Inside a pneumatic actuator, a rubber-covered vane turns the shaft. This part is the stiff blade within the rubber.

Measured from the shaft's axis and the chamber's middle:

- The hub is 11 mm across. Its slot is 2.87 mm wide, with straight sides 21 mm long and round ends; its floor lies on the axis. A 45° lead-in takes up the outer 0.5 mm of its depth.
- The blade must stay in the slot without play, and goes in cold after the shaft is ground.
- The chamber reaches a radius of 17.8 mm and 13.8 mm either way along the axis, with R2 corners.
- Rubber, 4.6 mm thick over both faces, is moulded round the blade and needs at least 1.5 mm of depth at tip and ends.
- Air at up to 1.0 MPa acts on one face, from the hub to the bore.
- 20,000 a year.

A flat blade with a plain outline suits blanking from DC01 strip. Both faces are then ground to 2.9 mm, because the fit in the slot is a press of 0.03 mm and strip tolerance alone would not hold it.

The tang is 21 mm long, the length of the slot's straight sides, and stops on the slot's floor. Above the hub the blade flares to 24.4 mm, to back the rubber close to the floors. It ends 1.6 mm short of each floor and 1.7 mm short of the bore at its centreline, which leaves depth for the sealing lips.

The weakest section is at the foot of the slot's lead-in, 0.5 mm below the hub's surface. Air gives 27.6 × 12.3 × (12.3/2 + 0.5) = 2,260 N·mm there, and a section of 21 x 2.9 mm sees 77 MPa. The outer corners have a 1.5 mm radius, so the rubber keeps its depth round the chamber's R2 corners.

The model, in build123d:

```python
"""Vane core."""

from build123d import *

HUB_D = 11
CORE_T = 2.9
CORE_L = 24.4
CORE_TIP = 16.1
CORE_FLARE_Y = 8.5
TANG_L = 21
TANG_Y = 0


def outline(corners, plane=Plane.XZ):
    """A closed sketch through corners (u, v), or (u, v, radius) where the corner is round."""
    with BuildSketch(plane) as sketch:
        with BuildLine():
            Polyline(*[c[:2] for c in corners], close=True)
        make_face()
        for u, v, radius in (c for c in corners if len(c) == 3):
            fillet(sketch.vertices().sort_by_distance((u, v, 0))[0], radius)
    return sketch.sketch


def vane_core_corners():
    """The blade and its tang, which stops on the slot's floor, as (y, z) about the chamber's middle."""
    half = [(TANG_Y, TANG_L / 2, 0.8), (HUB_D / 2, TANG_L / 2, 1.5), (CORE_FLARE_Y, CORE_L / 2, 1.5), (CORE_TIP, CORE_L / 2, 1.5)]
    return [(y, -z, *r) for y, z, *r in half] + half[::-1]


with BuildPart() as core:
    extrude(outline(vane_core_corners(), Plane.YZ), CORE_T / 2, both=True)

result = core.part
```
